Design the body of a servo motor that carries front bearing and stator and bolts to the machine; 12,000 a year. Distances run back from the mounting face; x right, y up, seen from the shaft end.

- Machine: pilot 95 j6, 3.5 high; flange 100 square; four M8 on a 115 circle at the corners, heads behind.
- Seal 40 x 5 from 1.3; bearing 52 x 15 from 8, then shim and DIN 472 circlip.
- Steel stator, 92.1 across, from 35 to 67, shrunk in. Its winding ends, 63.8 to 85 across, reach forward to 22.6, their tape to 18. Each end bears a ring, 89.2 across and 2 thick; its guide lobe, 7.8 wide, 42.7 out at 60° from x, leads the stator in.
- Rear housing: joint at 76, sealed spigot 93.5 x 4.6, four M4 at (±42.3, ±26.3).
- M4 earth screw on top.

The bearing takes 1380 N, the stator 10.2 Nm. Expect -20 to 110 °C and water jets.

Flange, bearing seat and stator seat belong in one piece, because every extra joint adds runout. I cast it in A356 in a gravity die: the 12 mm flange and the heavy lobes would trap pores in a pressure die. T6 treatment gives the strength that the shrink fit needs.

Both seats open to the rear, so one chucking turns them true to each other. The stator's bore is 92, which leaves 0.1 of interference. The bearing boss, 60 across, reaches into the winding ends and saves length; six ribs tie it to the wall.

Outside, the body is a cross. Its corners are hollowed to about R8 round the M8 heads, which leaves 2.3 mm of wall over the stator there, and 1.8 beside the M4 threads. The wider mouth for the spigot thins these to 1.4 and 1.1. An 8 mm keyway from the mouth takes the guide lobe. The sides taper by 1° so that the casting leaves its die.

The part in FreeCAD (millimetres):

```python
"""Front housing. Z is 0 at the mounting face and points towards the shaft's tip, so distances back from the face are negative; Y is up."""

import math
import FreeCAD as App
import Part
from FreeCAD import Vector

FLANGE, FLANGE_T, FLANGE_R = 100, 12, 8
BOLT_CIRCLE, BOLT_HOLE = 115, 9
PILOT_D, PILOT_H = 95, 3.5
DISH_D, DISH_Z, DISH_WALL = 87, -4.5, 4
HUB_D, HUB_Z = 50, -1
DISH_CIRCLE, DISH_HOLE, DISH_HOLE_DEPTH = 60, 5.5, 7  # three blind holes, for the pins of the shrinking fixture
EARTH_X, EARTH_Z, EARTH_DEPTH = 30, -8.5, 10  # M4 earth point on top of the flange
LOBE, FLAT, CROWN_R, RELIEF_R, EDGE_R = 32.5, 14, 55, 8, 3.5
JOINT_Z = -76
DRAFT = 1
CORE_DRAFT = 2
STOCK = 1.1
CAST_R = 1.5
LEAD_IN = 0.5
FACED_R = 38
FRONT_BEARING, FRONT_BEARING_Z = (25, 52, 15), -23  # 6205, sealed, C 14.8 kN
SEAL_D = 40
SEAL_DEPTH = 5.3
SHOULDER_D = 37
BORE_CLIP_GROOVE, BORE_CLIP_T, BORE_CLIP_SLOT = 55, 2, 2.15  # DIN 472 52 x 2
SHIM_T = 0.3
FRONT_BOSS_D, FRONT_BOSS_Z, RIB_T, RIB_Z = 60, -28, 4, -17
RELIEF_W, RELIEF_DEPTH = 1.5, 0.25
TEETH = 12
STACK_Z = -35
STATOR_D = 92
CAP_OUT_H = 10.4
RING_OUT = 44.6
RING_T = 2
RING_ROOM = 0.3
NOTCH_D = 8
NOTCH_R = 42.7
HEADER_TOOTH = 2
SPIGOT_D = 93.5
SPIGOT_L = 4.6
TIE_X = 42.3
TIE_Y = 26.3
TIE_DEPTH = 15
PITCH = {2.5: 0.45, 3: 0.5, 4: 0.7, 6: 1}
WEDGE = 180 / TEETH
SEAL_Z = HUB_Z - SEAL_DEPTH
MOUTH_Z = JOINT_Z + SPIGOT_L + LEAD_IN
END_ROOM_Z = STACK_Z + CAP_OUT_H + 2
NOTCH_Z = STACK_Z + RING_T + 0.5
CLIP_Z = FRONT_BEARING_Z + FRONT_BEARING[2]
BORE_CLIP_Z = FRONT_BEARING_Z - SHIM_T - BORE_CLIP_T


def tan(angle):
    return math.tan(math.radians(angle))


def polar(radius, angle):
    return radius * math.cos(math.radians(angle)), radius * math.sin(math.radians(angle))


def corners(x, y):
    return [(x, y), (-x, y), (-x, -y), (x, -y)]


BOLTS = [polar(BOLT_CIRCLE / 2, 45 + 90 * k) for k in range(4)]
DISH_HOLES = [polar(DISH_CIRCLE / 2, 90 + 120 * k) for k in range(3)]
NOTCH_AT = polar(NOTCH_R, 2 * WEDGE * HEADER_TOOTH)
TIES = corners(TIE_X, TIE_Y)


def closed(pieces):
    """A closed wire through corners [point] and arcs [start, middle, end], with straight lines between them."""
    edges = []
    for k, piece in enumerate(pieces):
        if len(piece) == 3:
            edges.append(Part.Arc(*piece).toShape())
        start, end = piece[-1], pieces[(k + 1) % len(pieces)][0]
        if start.distanceToPoint(end) > 1e-6:
            edges.append(Part.LineSegment(start, end).toShape())
    return Part.Wire(edges)


def outline(points):
    """A closed outline through (x, y) or (x, y, corner radius)."""
    pieces = []
    for k, (x, y, *rounding) in enumerate(points):
        corner = Vector(x, y, 0)
        if not rounding:
            pieces.append([corner])
            continue
        radius = rounding[0]
        back = (Vector(*points[k - 1][:2], 0) - corner).normalize()
        ahead = (Vector(*points[(k + 1) % len(points)][:2], 0) - corner).normalize()
        half = back.getAngle(ahead) / 2
        inwards = (back + ahead).normalize()
        reach = radius / math.tan(half)
        pieces.append([corner + back * reach, corner + inwards * (radius / math.sin(half) - radius), corner + ahead * reach])
    return closed(pieces)


def turned(points):
    """A section through (radius, z), revolved about Z."""
    section = Part.Face(outline(points))
    section.rotate(Vector(0, 0, 0), Vector(1, 0, 0), 90)
    return section.revolve(Vector(0, 0, 0), Vector(0, 0, 1), 360)


def drilled_for(size, depth):
    return round(depth + 1.6 * PITCH[size], 1)


def tapped(size, depth):
    """A blind thread from z = 0 downwards, with its core hole and the point of a 140 degree drill."""
    core, drilled = (size - PITCH[size]) / 2, drilled_for(size, depth)
    return turned([(0, 0), (size / 2, 0), (size / 2, -depth), (core, -depth), (core, -drilled), (0, -drilled - core * tan(20))])


def arc(x, y, radius, first, last):
    """Start, middle and end of an arc about (x, y)."""
    spots = [polar(radius, angle) for angle in (first, (first + last) / 2, last)]
    return [(x + dx, y + dy) for dx, dy in spots]


def mirrored(arcs, sx, sy):
    """The arcs mirrored, and in reverse order so that the outline runs on."""
    return [[(sx * x, sy * y) for x, y in reversed(points)] for points in reversed(arcs)]


def body_section(z):
    """The body's cross at z, narrowed by the draft."""
    inset = -(z + FLANGE_T) * tan(DRAFT)
    half, lobe, crown = FLANGE / 2 - inset, LOBE - inset, CROWN_R - inset
    relief_r, edge_r = RELIEF_R + inset, EDGE_R - inset
    rise = lobe - edge_r - FLAT
    run = math.sqrt((crown - edge_r) ** 2 - rise**2)
    angle = math.degrees(math.atan2(rise, run))
    top = arc(lobe - edge_r, half - edge_r, edge_r, 90, 0)
    relief = arc(lobe + relief_r, lobe + relief_r, relief_r, 180, 270)
    side = [arc(half - crown + run, lobe - edge_r, edge_r, 90, angle), arc(half - crown, FLAT, crown, angle, 0)]
    right = [top, relief] + side + mirrored([relief] + side, 1, -1)
    right += [[(y, -x) for x, y in points] for points in side]
    arcs = right + mirrored(right, -1, 1)
    return closed([[Vector(x, y, z) for x, y in points] for points in arcs])


def rounded_square(z, size, radius):
    return outline([(x, y, radius) for x, y in corners(size / 2, size / 2)]).translated(Vector(0, 0, z))


def front_casting():
    """The front housing as it leaves the die, with stock on faces and seats. Flange and lobes are 12 thick, too heavy for a pressure die, so it is poured by gravity."""
    floor_z, boss_z, end_z, top_z = DISH_Z - DISH_WALL, FRONT_BOSS_Z - STOCK, JOINT_Z - STOCK, PILOT_H + STOCK
    mouth_r, seat_r, pilot_r = STATOR_D / 2 - STOCK, FRONT_BEARING[1] / 2 - STOCK, PILOT_D / 2 + STOCK
    floor_r = mouth_r - (floor_z - end_z) * tan(CORE_DRAFT)
    inset = (FLANGE_T + STOCK) * tan(DRAFT)
    flange = Part.makeLoft([rounded_square(-FLANGE_T, FLANGE, FLANGE_R), rounded_square(STOCK, FLANGE - 2 * inset, FLANGE_R - inset)], True, True)
    body = Part.makeLoft([body_section(-FLANGE_T), body_section(end_z)], True, True)
    pilot = turned([(0, STOCK), (pilot_r + 0.8, STOCK), (pilot_r, top_z), (0, top_z)])
    casting = flange.fuse(body).fuse(pilot).removeSplitter()
    # dish and hub; the hub is cast solid, to feed the bearing boss
    casting = casting.cut(turned([(0, top_z), (DISH_D / 2 + 0.05, top_z), (DISH_D / 2 - 0.45, DISH_Z, CAST_R), (HUB_D / 2 + 0.2, DISH_Z, 1),
                                  (HUB_D / 2 - 0.1, HUB_Z, 0.6), (0, HUB_Z)]))
    # stator room round the bearing boss
    casting = casting.cut(turned([(0, CLIP_Z - STOCK), (seat_r - 0.8, CLIP_Z - STOCK, CAST_R), (seat_r, boss_z), (FRONT_BOSS_D / 2, boss_z),
                                  (FRONT_BOSS_D / 2 + 0.8, floor_z, 2), (floor_r, floor_z, 2), (mouth_r, end_z), (0, end_z)]))
    # six ribs; three are wide enough to close the blind holes
    for width, top, first in ((RIB_T, RIB_Z, 30), (DISH_HOLE + 3, DISH_Z - DISH_HOLE_DEPTH - 3, 90)):
        section = Part.Face(outline([(-width / 2 - 0.6, floor_z + 1), (-width / 2, top, 1), (width / 2, top, 1), (width / 2 + 0.6, floor_z + 1)]))
        section.rotate(Vector(0, 0, 0), Vector(1, 1, 1), 120)
        section.translate(Vector(FRONT_BOSS_D / 2 - 2, 0, 0))
        rib = section.extrude(Vector(mouth_r - FRONT_BOSS_D / 2 + 1, 0, 0))
        angles = [first + 120 * k for k in range(3)]
        casting = casting.fuse([rib.rotated(Vector(0, 0, 0), Vector(0, 0, 1), angle) for angle in angles]).removeSplitter()

        def at_root(edge):
            """Whether the edge is where a rib meets the boss, the floor or the wall."""
            for angle in angles:
                c = App.Rotation(Vector(0, 0, 1), -angle).multVec(edge.CenterOfMass)
                if FRONT_BOSS_D / 2 - 2 < c.x < mouth_r and abs(c.y) < width / 2 + 0.7 and top - 0.1 < c.z < floor_z + 0.1:
                    # the rib's own long edges are straight and below the floor
                    return c.z > floor_z - 0.1 or not isinstance(edge.Curve, Part.Line)
            return False

        casting = casting.makeFillet(CAST_R, [e for e in casting.Edges if at_root(e)])
    return casting


seat_r, stator_r, seal_r, ring_r, ring_z = FRONT_BEARING[1] / 2, STATOR_D / 2, SEAL_D / 2, RING_OUT + RING_ROOM, END_ROOM_Z
groove_r, groove_z, mouth_r = BORE_CLIP_GROOVE / 2, BORE_CLIP_Z + BORE_CLIP_SLOT, SPIGOT_D / 2
housing = front_casting()
# flange face and pilot
housing = housing.cut(turned([(FACED_R, PILOT_H + 2), (FACED_R, PILOT_H), (PILOT_D / 2 - LEAD_IN, PILOT_H), (PILOT_D / 2, PILOT_H - LEAD_IN),
                              (PILOT_D / 2, 0, 0.4), (FLANGE, 0), (FLANGE, PILOT_H + 2)]))
# seal bore, bearing seat with its circlip groove, stator seat, the wider mouth for the spigot, and the joint face
housing = housing.cut(turned([(0, HUB_Z), (seal_r + 0.3, HUB_Z), (seal_r, HUB_Z - 0.8), (seal_r, SEAL_Z, 0.4), (SHOULDER_D / 2, SEAL_Z), (SHOULDER_D / 2, CLIP_Z), (seat_r, CLIP_Z, 0.4),
                              (seat_r, groove_z), (groove_r, groove_z), (groove_r, BORE_CLIP_Z), (seat_r, BORE_CLIP_Z),
                              (seat_r, FRONT_BOSS_Z + LEAD_IN), (seat_r + LEAD_IN, FRONT_BOSS_Z), (FACED_R, FRONT_BOSS_Z), (FACED_R, ring_z), (ring_r, ring_z, 0.4), (ring_r, STACK_Z),
                              (stator_r + RELIEF_DEPTH, STACK_Z), (stator_r + RELIEF_DEPTH, STACK_Z - RELIEF_W), (stator_r, STACK_Z - RELIEF_W), (stator_r, MOUTH_Z + 2),
                              (mouth_r, MOUTH_Z), (mouth_r, JOINT_Z + 1), (mouth_r + 0.3, JOINT_Z), (FLANGE, JOINT_Z), (FLANGE, JOINT_Z - 2), (0, JOINT_Z - 2)]))
housing = housing.cut(Part.makeCylinder(NOTCH_D / 2, NOTCH_Z - JOINT_Z, Vector(*NOTCH_AT, JOINT_Z)))
holes = [Part.makeCylinder(BOLT_HOLE / 2, FLANGE_T + 1, Vector(x, y, -FLANGE_T - 1)) for x, y in BOLTS]
holes += [Part.makeCylinder(DISH_HOLE / 2, DISH_HOLE_DEPTH, Vector(x, y, DISH_Z - DISH_HOLE_DEPTH)) for x, y in DISH_HOLES]
for x, y in TIES:
    upwards = App.Placement(Vector(x, y, JOINT_Z), App.Rotation(Vector(1, 0, 0), 180))
    holes.append(tapped(4, TIE_DEPTH).transformed(upwards.toMatrix()))
earth = App.Placement(Vector(EARTH_X, FLANGE / 2, EARTH_Z), App.Rotation(Vector(1, 0, 0), -90))
holes.append(tapped(4, EARTH_DEPTH).transformed(earth.toMatrix()))
housing = housing.cut(holes)

result = housing.removeSplitter()
Part.show(result)
```
